Design the upright shaft that carries a toy gearbox's drive out through its cover. Heights are from the gearbox floor.

At the bottom it sits in an acetal gear's cup, open from 2.8 to 5.6 mm. The cup has 24 pointed 90° flutes, 0.35 mm deep, with crests on an 8.8 mm circle. A centre pin stands in the cup, 3.65 mm thick at its foot and 3.4 at its top, at 17 mm. The shaft must turn with the gear but ratchet at about 90 mN·m. The motor gives 13 in use and 30 stalled.

The cover's bearing is a 5.6 mm hole from 18.2 to 20.5 mm. Above it sits a pulley with a hexagon socket of 4.06 mm, from 21.3 to 24.9 mm. A 2.3 by 6 mm self-tapping screw holds it down through a 1.2 mm web.

Beside the shaft, a wheel leaves a radius of only 5.5 mm free between 7.8 and 10.2 mm. 50,000 a year.

The clutch needs a spring, and acetal can be that spring itself. The lower end is a tube of 8.4 mm, slit crosswise into four fingers 12.2 mm long. Each carries one pointed rib that reaches a radius of 4.85 mm. The flutes end at 4.75, so every finger is preloaded by 0.1 mm, and it bends 0.45 mm to pass a crest. The length keeps that bend gentle. The slip torque has to be tuned on samples.

At 15 mm the fingers join a 10.4 mm collar. A 3.55 mm bore in it runs on the gear's centre pin, and its shoulder at 18 mm stops the shaft from being pulled out through the cover. A 5.4 mm journal follows, then a 4 mm hexagon with a pilot for the screw.

Slipping at 90 mN·m, the bored hexagon sees about 90/12 = 7.5 MPa in shear. The shaft is injection moulded, parted at the top of the collar.

CAD program (build123d, mm):

```python
"""Output shaft. Its lower end is a tube slit into four fingers; its hexagon drives the crank pulley."""

from math import cos, radians, sin, sqrt, tan
from build123d import *

RIB = 1.2
DRAFT = 1
STEEL_PLAY = 0.15
LEAD_IN = 0.3
PILOT_D = 1.8
KIT_SCREW_L = 6
OUTPUT_FLOOR = 2.8
OUTPUT_SHOULDER = 18
UPPER_JOURNAL = 5.4
OUTPUT_COLLAR_D = 10.4
CENTRE_PIN_D = 3.4
CENTRE_PIN_TOP = 17
HEX_AF, HEX_Z, HEX_TOP = 4, 20.8, 24.9
FLUTE_D = 8.8
FLUTE_DEPTH = 0.35
CLUTCH_BITE = 0.1
CLUTCH_D, CLUTCH_BORE, CLUTCH_SLIT, CLUTCH_ROOT = 8.4, 6.4, 1.6, 15


def polar(radius, angle):
    return Vector(radius * cos(radians(angle)), radius * sin(radians(angle)))


def flat(points, plane=Plane.XY, inset=0, r=0):
    """A polygon on a plane, set in and rounded if asked."""
    points = [tuple(p)[:2] for p in points]
    clockwise = sum(a[0] * b[1] - a[1] * b[0] for a, b in zip(points, points[1:] + points[:1])) < 0
    with BuildSketch(plane) as outline:
        Polygon(*(points[::-1] if clockwise else points), align=None)
        if inset:
            offset(amount=-inset, kind=Kind.INTERSECTION)
        if r:
            fillet(outline.vertices(), r)
    return outline.sketch


def rise(points, z0, z1, draft=DRAFT, inset=0, r=0, mode=Mode.ADD):
    """A polygon at z0, extruded up or down to z1 and narrowing by the draft."""
    way = 1 if z1 > z0 else -1
    plane = Plane((0, 0, z0), x_dir=(1, 0, 0), z_dir=(0, 0, way))
    return extrude(flat([(p[0], way * p[1]) for p in map(tuple, points)], plane, inset, r), amount=abs(z1 - z0), taper=draft, mode=mode)


def corners(x0, x1, y0, y1):
    return (x0, y0), (x1, y0), (x1, y1), (x0, y1)


def about(x, y, width, depth):
    return x - width / 2, x + width / 2, y - depth / 2, y + depth / 2


def block(x0, x1, y0, y1, z0, z1, draft=DRAFT, r=0, mode=Mode.ADD):
    return rise(corners(x0, x1, y0, y1), z0, z1, draft, r=r, mode=mode)


def turned(profile, plane=Plane.XY, mode=Mode.ADD):
    """A profile of (radius, height) revolved about the plane's normal."""
    section = Plane(plane.origin, x_dir=plane.x_dir, z_dir=-plane.y_dir)
    return revolve(flat(profile, section), Axis(plane.origin, plane.z_dir), mode=mode)


def post(x, y, d, z0, z1, draft=0, lead=0, on=Plane.XY, mode=Mode.ADD):
    """A round post from z0 to z1, narrowing by the draft, with a lead-in at its tip."""
    tip, way = d / 2 - abs(z1 - z0) * tan(radians(draft)), 1 if z1 > z0 else -1
    end = [(tip, z1 - way * lead), (tip - lead, z1)] if lead else [(tip, z1)]
    return turned([(0, z0), (d / 2, z0), *end, (0, z1)], on.shift_origin(on.from_local_coords((x, y))), mode)


def bore(x, y, d, z0, z1, draft=0, lead=0, on=Plane.XY):
    """A hole from its mouth at z0 to z1, with a lead-in at the mouth."""
    tip, way = d / 2 - abs(z1 - z0) * tan(radians(draft)), 1 if z1 > z0 else -1
    mouth = [(d / 2 + lead, z0), (d / 2, z0 + way * lead)] if lead else [(d / 2, z0)]
    return turned([(0, z0), *mouth, (tip, z1), (0, z1)], on.shift_origin(on.from_local_coords((x, y))), Mode.SUBTRACT)


def hexagon(across_flats, x=0, y=0, angle=0):
    return [Vector(x, y) + polar(across_flats / sqrt(3), angle + 30 + 60 * k) for k in range(6)]


tip, slope = FLUTE_D / 2 + FLUTE_DEPTH + CLUTCH_BITE, (CLUTCH_ROOT - OUTPUT_FLOOR) * tan(radians(0.75))
with BuildPart() as shaft:
    turned([(0, OUTPUT_FLOOR), (CLUTCH_D / 2, OUTPUT_FLOOR), (CLUTCH_D / 2 + slope, CLUTCH_ROOT), (0, CLUTCH_ROOT)])
    for k in range(4):
        rib = (tip - 1, -1), (tip, 0), (tip - 1, 1)
        with BuildSketch(Plane.XY.offset(OUTPUT_FLOOR).rotated((0, 0, 45 + 90 * k))) as foot:
            Polygon(*rib, align=None)
        extrude(foot.sketch, amount=CLUTCH_ROOT - OUTPUT_FLOOR, dir=polar(slope, 45 + 90 * k) + Vector(0, 0, CLUTCH_ROOT - OUTPUT_FLOOR))
    turned([(tip - 0.6, OUTPUT_FLOOR), (tip + 0.2, OUTPUT_FLOOR), (tip + 0.2, OUTPUT_FLOOR + 1)], mode=Mode.SUBTRACT)
    bore(0, 0, CLUTCH_BORE, OUTPUT_FLOOR, CLUTCH_ROOT, 0.5)
    for size in ((CLUTCH_SLIT, 2 * OUTPUT_COLLAR_D), (2 * OUTPUT_COLLAR_D, CLUTCH_SLIT)):
        block(*about(0, 0, *size), OUTPUT_FLOOR, CLUTCH_ROOT, 0.5, mode=Mode.SUBTRACT)
    post(0, 0, OUTPUT_COLLAR_D, OUTPUT_SHOULDER, CLUTCH_ROOT - 0.01, DRAFT)
    bore(0, 0, CENTRE_PIN_D + STEEL_PLAY, CLUTCH_ROOT - 0.01, CENTRE_PIN_TOP + 0.3, 0.5, lead=LEAD_IN)
    post(0, 0, UPPER_JOURNAL, OUTPUT_SHOULDER, HEX_Z, lead=LEAD_IN)
    rise(hexagon(HEX_AF), HEX_Z, HEX_TOP - 0.4, 0.5)
    rise(hexagon(HEX_AF - 0.07), HEX_TOP - 0.4, HEX_TOP, 35)
    bore(0, 0, PILOT_D + 0.05, HEX_TOP, HEX_TOP + RIB - KIT_SCREW_L - 0.6, 0.5, lead=0.2)

result = shaft.part
```
